This panel dresses the end face of a driverless carrier's frame and takes the scrapes that the frame's paint would otherwise get, so it must be quick to replace. It lies on the flat face of a steel tube, 140 mm high with 8 mm walls, which may be drilled and tapped. With the datum in the middle of that face, corner panels begin at ±1,001 mm and run from 76 mm below to 67 mm above, and this one must line up with them; a floor plate juts out 70 mm above. Trolleys brush along it, people lean on it and rain drips from the cargo. 50 are needed a year.

Lying flat on a stiff tube, the panel needs little strength of its own. S235 sheet of 3 mm shrugs off scrapes and doesn't ripple between its screws. I cut it by laser to 1,998 x 143 mm: that lines up with the corner panels and leaves 2 mm to each of them and 3 mm under the floor plate.

Six M6 screws hold it, in pairs at the middle and at 930 mm to each side, 45 mm above and below the tube's middle. Their holes are 6.6 mm, which takes up small errors in threads cut in a long welded frame, and a scraped panel is off in a minute. Corners are rounded by 2 mm, as hands pass there. There are no bends or returns, so it's cut, deburred and powder coated.

CAD program (CadQuery, mm):

```python
"""End band. The origin is in the middle of its back, 4.5 mm below the middle of the tube's face; x runs along the tube and y points up."""

import cadquery as cq

GROUND = 46  # room under the carrier's frame
SEAM = 2  # between two covers
EDGE_R = 2  # corners of cut plates that a hand meets
CLEARANCE = {3: 3.4, 4: 4.5, 5: 5.5, 6: 6.6, 8: 9, 10: 11, 12: 13.5, 16: 17.5}  # screw holes
POCKET_H = 140
TUBE_H = 140
FRAME_Z0 = GROUND + POCKET_H
FRAME_Z = FRAME_Z0 + TUBE_H / 2
BAND_T = 3
BAND_Z0 = 180
BAND_Z1 = 323
BAND_H, BAND_Z = BAND_Z1 - BAND_Z0, (BAND_Z0 + BAND_Z1) / 2
BAND_SEAM_Y = 1000
BAND_ROWS = (FRAME_Z - 45, FRAME_Z + 45)
BAND_SCREWS_Y = (70 - BAND_SEAM_Y, 0, BAND_SEAM_Y - 70)


def plate(length, width, thickness, holes=(), corner=0):
    """A rectangle about the origin, with holes (diameter, points)."""
    sheet = cq.Workplane("XY").rect(length, width).extrude(thickness)
    if corner:
        sheet = sheet.edges("|Z").fillet(corner)
    for d, points in holes:
        sheet = sheet.faces(">Z").workplane(origin=(0, 0, 0)).pushPoints(points).hole(d)
    return sheet


def band_screws(xs):
    return (CLEARANCE[6], [(x, z - BAND_Z) for x in xs for z in BAND_ROWS])


def make_end_band():
    return plate(2 * BAND_SEAM_Y - SEAM, BAND_H, BAND_T, [band_screws(BAND_SCREWS_Y)], EDGE_R)


result = make_end_band()
```
